Each lift cylinder of our tracked mulcher pushes back on a pair of feet standing on the chassis floor. The 6 mm floor can't take that moment alone, so I need a member under each pair that carries it to the two cross tubes.

Take the floor's underside as zero height and the front cross tube's rear face as zero length. The rear cross tube's front face is at 672 mm. Both tubes are 60 × 60 × 4 mm S355 hollow section, tight under the floor. The cylinder's pin is 88.5 mm up and 251 mm back, and pushes rearward with up to 17.7 kN. The member lies in line with it.

Stumps and stones pass below: nothing may hang lower than 75 mm under the floor. It is wet and muddy there. We need 300 a year.

The push acts above the beam, so it bends the beam as a couple. About the middle of a 60 mm deep section the couple is 17.7 kN × 118.5 mm = 2.1 kN m. With the feet 251 mm from one end and 421 mm from the other, the worse side sees 421/672 of it, 1.3 kN m.

A 60 × 60 × 4 mm hollow section has a modulus of about 14.5 cm³, so the stress is about 90 MPa. S355 yields at 355 MPa, and the floor's own help is not counted. The closed section also resists twist if the feet are loaded unevenly.

It is the same bar as the cross tubes, so it adds no stock size and ends flush with their undersides, inside the 75 mm limit. The piece is sawn square to 672 mm, fits between the tubes' flat faces and is welded to them and to the floor. It needs no holes or machining.

The part in build123d (millimetres):

```python
"""Floor beam."""

from functools import cache
from build123d import *

CROSS_TUBE, CROSS_WALL, CROSS_Y = 60, 4, (-372, 360)
CUT = Mode.SUBTRACT


def box_tube(width, high, wall, length):
    """A length of hollow section along z, about its middle."""
    with BuildPart() as tube:
        with BuildSketch():
            RectangleRounded(width, high, 1.5 * wall)
            RectangleRounded(width - 2 * wall, high - 2 * wall, 0.5 * wall, mode=CUT)
        extrude(amount=length / 2, both=True)
    return tube.part


FLOOR_BEAM_L = CROSS_Y[1] - CROSS_Y[0] - CROSS_TUBE


@cache
def make_floor_beam():
    """Lies under a cylinder's feet and carries their moment to the cross tubes."""
    return box_tube(CROSS_TUBE, CROSS_TUBE, CROSS_WALL, FLOOR_BEAM_L)


result = make_floor_beam()
```
